Two front posts per machine, 80 a year, hold up the roof of a 3D printer's hood and carry its end doors. Each stands on the main frame, flush with its front and end faces, and reaches 584 mm up to a roof rail that is screwed down by two M5 screws 60 mm apart; a corner plate on the end face has M5 holes 20 and 40 mm up and 30 mm from the front, and the door's hinges are screwed on 70 mm from the front, centred 99 and 508 mm up. At the left, the gantry's slide ends 21 mm inside the end face, the roof weighs less than 45 kg, so a post carries at most 45 x 9.81 / 4 = 110 N, and the 1.9 kg door pulls its upper hinge with 19 x 280 / 409 = 13 N.

Room decides the section here, as the loads are small. At the left, the gantry's slide leaves 21 mm behind the end face, so the post can be only 20 mm thick. It can be wide the other way, and slotted 20 x 80 profile suits that.

Its slots lie 10, 30, 50 and 70 mm from the front edge. The one at 30 mm takes the corner plate's screws, and the one at 70 mm takes the hinges, so neither needs a drilled hole.

The post is 6063-T6, sawn to 584 mm and anodised black. At the top its two outer cores, 60 mm apart, are tapped M5 to a depth of 15 mm for the roof rail. The lower end stays plain, because it only rests on the frame and the plate holds it from the side.

CAD program (build123d, mm):

```python
"""Hood post."""

import math
from collections import namedtuple
from build123d import *

CLEAR = {3: 3.4, 4: 4.5, 5: 5.5, 6: 6.6, 8: 9}
HEADS = {
    "Cap": {3: (5.5, 3, 2.5), 4: (7, 4, 3), 5: (8.5, 5, 4), 6: (10, 6, 5), 8: (13, 8, 6)},
    "Button": {3: (5.7, 1.65, 2), 4: (7.6, 2.2, 2.5), 5: (9.5, 2.75, 3), 6: (10.5, 3.3, 4), 8: (14, 4.4, 5)},
    "Countersunk": {4: (8.96, 2.48, 2.5), 5: (11.2, 3.1, 3), 8: (17.92, 4.96, 5)},
    "Set": {4: (4, 0, 2), 6: (6, 0, 3)},
}
Series = namedtuple("Series", "grid slot mouth lip wide knee floor core tap web nut")
B6 = Series(20, 6, 6.2, 1.5, 11, 3.2, 5.5, 4.2, 5, 1.7, (10, 3.1, 1, 1.3))
BOTH = (-1, 1)
LOW = (Align.CENTER, Align.CENTER, Align.MIN)
CUT = Mode.SUBTRACT


def cells(count, series):
    return [(k - (count - 1) / 2) * series.grid for k in range(count)]


TOP_Z = 1744
HOOD_GRID = B6.grid
ROOF_Z = 2348
EAVES_Z = ROOF_Z - HOOD_GRID
OUTER_CORES = [(x, 0) for x in cells(4, B6)[::3]]


def rounds(d, z0, z1, points=((0, 0),), plane=Plane.XY, mode=Mode.ADD):
    """Cylinders from z0 to z1 over a plane."""
    with Locations(*[Location(plane) * Pos(u, v, min(z0, z1)) for u, v in points]):
        Cylinder(d / 2, abs(z1 - z0), align=LOW, mode=mode)


def bores(d, z0, z1, points=((0, 0),), plane=Plane.XY):
    rounds(d, z0, z1, points, plane, CUT)


def outline(points, plane=Plane.XY):
    """A sketch through corners (u, v) or (u, v, radius)."""
    corners = [tuple(p[:2]) for p in points]
    turning = sum(a[0] * b[1] - a[1] * b[0] for a, b in zip(corners, corners[1:] + corners[:1]))
    with BuildSketch(plane) as sketch:
        Polygon(*(corners if turning > 0 else corners[::-1]), align=None)
        for radius in sorted({p[2] for p in points if len(p) > 2}):
            round_ones = [p[:2] for p in points if len(p) > 2 and p[2] == radius]
            fillet([v for v in sketch.vertices() if any(math.dist((v.X, v.Y), p) < 1e-5 for p in round_ones)], radius)
    return sketch.sketch


def slot_corners(series):
    """A T-slot as (across, depth under the face)."""
    s = series
    half = [(s.mouth / 2, -1), (s.mouth / 2, s.lip), (s.wide / 2, s.lip), (s.wide / 2, s.knee), (s.wide / 2 - s.floor + s.knee, s.floor)]
    return half + [(-a, d) for a, d in half[::-1]]


def profile_section(nx, ny, series):
    """A slotted profile of nx by ny cells, with a core hole in each cell and hollows between them."""
    s, w, h = series, nx * series.grid / 2, ny * series.grid / 2
    neck, room, knee = s.grid / 2 - s.wide / 2 - s.web, s.floor, s.knee + 0.45 * s.web
    arm = [(room, h - knee - room + neck), (neck, h - knee), (neck, h - s.web), (-neck, h - s.web), (-neck, h - knee), (-room, h - knee - room + neck)]
    with BuildSketch() as section:
        RectangleRounded(2 * w, 2 * h, s.lip)
        for side in BOTH:
            add([outline([(x + a, side * (h - d)) for a, d in slot_corners(s)]) for x in cells(nx, s)], mode=CUT)
            add([outline([(side * (w - d), y + a) for a, d in slot_corners(s)]) for y in cells(ny, s)], mode=CUT)
        hollow = arm + [(-a, -b) for a, b in arm]
        add([outline([(x + a, b) for a, b in hollow]) for x in cells(nx - 1, s)], mode=CUT)
        if ny > 1:
            add(outline([(b, a) for a, b in hollow]), mode=CUT)
        with GridLocations(s.grid, s.grid, nx, ny):
            Circle(s.core / 2, mode=CUT)
    return section.sketch


nx = 4
ny = 1
series = B6
length = EAVES_Z - TOP_Z
tapped = ((), OUTER_CORES)
cross = ()
access = ()

with BuildPart() as bar:
    extrude(profile_section(nx, ny, series), length)
    for cores, z0, z1 in zip(tapped, (0, length), (3 * series.tap, length - 3 * series.tap)):
        if cores:
            bores(series.tap, z0, z1, cores)
    for place, depth in cross:
        with Locations(place):
            CounterBoreHole(CLEAR[series.tap] / 2, HEADS["Cap"][series.tap][0] / 2 + 0.5, depth)
    for place in access:
        with Locations(place):
            Hole(series.core / 2)

result = bar.part
```
